- Joins one leg of a scooter's front fork to the side of its stem. Datum: the stem's side face, at the height of the leg's top.
- Stem: flat, 40 mm wide, with an 8.2 mm slot along its middle for M6 slot nuts.
- Leg: a parallel 40 x 40 mm profile. Its inner face is 20 mm from the stem and its outer face 60 mm. M6 screws can pass through it 34 and 89 mm below its top. Its inner face has an 8.2 mm slot too. Both slots, the stem's and the leg's, widen to 11 mm in their outermost 0.8 mm.
- A control box lies across the back of the stem, so nothing may be wider than the stem.
- Bump load per leg, at the wheel axle 342 mm below the leg's top: 465 N up along the leg and 190 N fore and aft.
- The leg is taken off for tyre changes; this part stays on the stem.
- Water and grit. Quantity: 6,000 a year.

The leg pushes up with 465 N, 40 mm away from the stem. A shoulder over the leg's top takes this push directly, and a wedge above it, 63 mm high, leans it back onto the stem. Along the stem's slot the nuts can slide, so only friction keeps the part from moving up. At a friction of 0.15 that needs 3.1 kN of clamp; the two through screws below give about 8 kN when tightened to 5 N m each.

Below the shoulder, a tongue 20 mm thick and 104 mm long fills the gap between leg and stem. Two M6 screws run through leg and tongue into the stem's slot. The fore-and-aft load makes about 60 N m there, or up to 1.1 kN at a screw over their 55 mm spacing. It acts across the slot, so the nuts' necks hold even if friction doesn't. A raised key, 7.6 mm wide and 31 mm long, lines up the leg. A third screw, sunk in the wedge, holds the part when the leg is off.

It is moulded in PA6-GF30 and cored from the stem side, with ribs and 13 mm bosses under the through screws. Over the slots' 11 mm mouths these bosses have only 1 mm to stand on at each side, so most of the clamp goes through the side walls and the 3 mm ribs that cross the bosses. At 5 N m, about 4 kN a screw, the ribs and bosses alone would see some 50 MPa, so the through screws should get no more than that. Nylon under clamp can relax, so these screws need checking at service.

The part in CadQuery (millimetres):

```python
"""Fork gusset. Joins a fork leg to the stem: z runs outward from the stem's side, and x down from the top of the leg."""

import math
import cadquery as cq

DRAFT = 0.7
PIN_DRAFT = 0.55
WALL = 3
M6_HOLE = 6.6
M6_HEAD = 11
GRID, HALF, EDGE = 40, 20, 2
KEY = 7.6
LEG_X = 80
GUSSET_TOP, GUSSET_EDGE, GUSSET_TONGUE, GUSSET_BOLTS = 63, 7, 104, (-34, -89)


def tan(degrees):
    return math.tan(math.radians(degrees))


def span(x0, x1, y0, y1):
    return cq.Workplane("XY").center((x0 + x1) / 2, (y0 + y1) / 2).rect(abs(x1 - x0), abs(y1 - y0))


def profile(points):
    """A side profile of (z, x) points, extruded across the whole width."""
    return cq.Workplane("ZX").polyline(points).close().extrude(GRID, both=True)


CELL_OUT = HALF - WALL
GUSSET_SCREW, GUSSET_LEG = 30, LEG_X - GRID

out = GUSSET_LEG + HALF
side = [(0, -GUSSET_TOP), (2, -GUSSET_TOP), (out, -GUSSET_EDGE), (out, 0), (HALF, 0), (HALF, GUSSET_TONGUE), (0, GUSSET_TONGUE)]
slope = [(-1, -GUSSET_TOP + 1), (out - WALL, -GUSSET_EDGE + 1.2), (out - WALL, -WALL), (HALF - WALL, -WALL), (HALF - WALL, GUSSET_TONGUE), (-1, GUSSET_TONGUE)]
bolts = [(-z, 0) for z in GUSSET_BOLTS]

upper = (-GUSSET_TOP + 8, -3.8)
lower = (-1, GUSSET_TONGUE - WALL)
pockets = (
    cq.Sketch()
    .push([(sum(upper) / 2, 0)])
    .rect(upper[1] - upper[0], 2 * CELL_OUT)
    .reset()
    .push([(sum(lower) / 2, 0)])
    .rect(lower[1] - lower[0], 2 * CELL_OUT)
    .reset()
    .vertices()
    .fillet(1)
    .reset()
    .push(bolts)
    .circle(13 / 2, mode="s")
    .reset()
    .push([(-GUSSET_SCREW, 0)])
    .circle(17 / 2, mode="s")
    .reset()
    .rect(3 * GUSSET_TONGUE, 3, mode="s")
    .push([(-GUSSET_SCREW, 0), *bolts])
    .rect(3, GRID, mode="s")
    .reset()
)
hollow = cq.Workplane("XY").placeSketch(pockets).extrude(out, taper=0.5).intersect(profile(slope))

base = cq.Sketch().rect(GUSSET_TOP + GUSSET_TONGUE, 2 * HALF).vertices().fillet(EDGE)
p = (
    cq.Workplane("XY", origin=((GUSSET_TONGUE - GUSSET_TOP) / 2, 0, 0))
    .placeSketch(base)
    .extrude(HALF, taper=0.5)
    .union(span(-GUSSET_TOP, 0.17, -HALF, HALF).extrude(out, taper=0.5))
    .intersect(profile(side))
    .cut(hollow)
)

# Moulded M6 clearance holes, narrowest at z = 0
p = p.cut(cq.Workplane("XY").pushPoints(bolts).circle(M6_HOLE / 2).extrude(HALF, taper=-PIN_DRAFT))

screw = cq.Workplane("XY", origin=(-GUSSET_SCREW, 0, 0))
p = p.cut(screw.circle(M6_HOLE / 2).extrude(HALF))
head_seat = (M6_HEAD + 0.4) / 2 - (out - 4) * tan(0.5)
p = p.cut(screw.workplane(offset=4).circle(head_seat).extrude(out - 4, taper=-0.5, combine=False))

# keys into the leg's slot
key = span(46, 77, -KEY / 2, KEY / 2).extrude(2, taper=DRAFT).translate((0, 0, HALF))

result = p.union(key)
```
